- Two identical pieces, face to face, close the magnetic path of a pulse transformer. There are two transformers on each board, so 8,000 pieces a year.
- Datum: the centre of the mating face. Y points into the piece and Z up from the circuit board.
- Coil former: its opening is 6.0 mm wide in X and 5.9 mm high in Z. It reaches 7.0 mm into each half, and its flanges are 13.8 mm wide.
- Support: the former's rails carry the piece at Z = -2.8.
- Duty: 54 turns, with 10 V for 40 µs, repeated at 5 kHz. Stay under 0.3 T everywhere.
- Room: 22 mm in X, because the next transformer is close by.
- The halves are glued and bound together after the coil is wound.

Pulses at 5 kHz call for a material with low eddy loss, so the core is manganese-zinc ferrite. It is pressed with the legs upward, fired, and ground across the three leg ends so that the halves meet without a gap.

The centre leg is 5.7 x 5.6 mm, which leaves 0.3 mm in the former's opening both ways. The thickness of 5.6 mm also puts the underside on the rails at Z = -2.8.

Flux from the centre leg divides in two, so each outer leg and the back need about half its width: 2.8 mm. A pair of them has 31.4 mm², the narrowest place, where the flux is 10 V x 40 µs / (54 x 31.4 mm²) = 0.24 T.

The outer legs stand 14.4 mm apart inside, 0.3 mm clear of each flange. The windows are 7.2 mm deep, 0.2 mm more than the former needs, with 0.3 mm corner radii. That makes the piece 20 mm wide and 10 mm long.

The model, in CadQuery:

```python
"""E core."""

import cadquery as cq

E_W, E_L, E_T, E_LEG, E_WINDOW, E_DEPTH = 20, 10, 5.6, 5.7, 14.4, 7.2


def row(count, pitch, y=0):
    return [((k - (count - 1) / 2) * pitch, y) for k in range(count)]


windows = (
    cq.Workplane("XY")
    .pushPoints(row(2, (E_WINDOW + E_LEG) / 2))
    .rect((E_WINDOW - E_LEG) / 2, 2 * E_DEPTH)
    .extrude(E_T / 2, both=True)
    .edges("|Z")
    .fillet(0.3)
)

result = (
    cq.Workplane("XY")
    .box(E_W, E_L, E_T, centered=(True, False, True))
    .cut(windows)
)
```
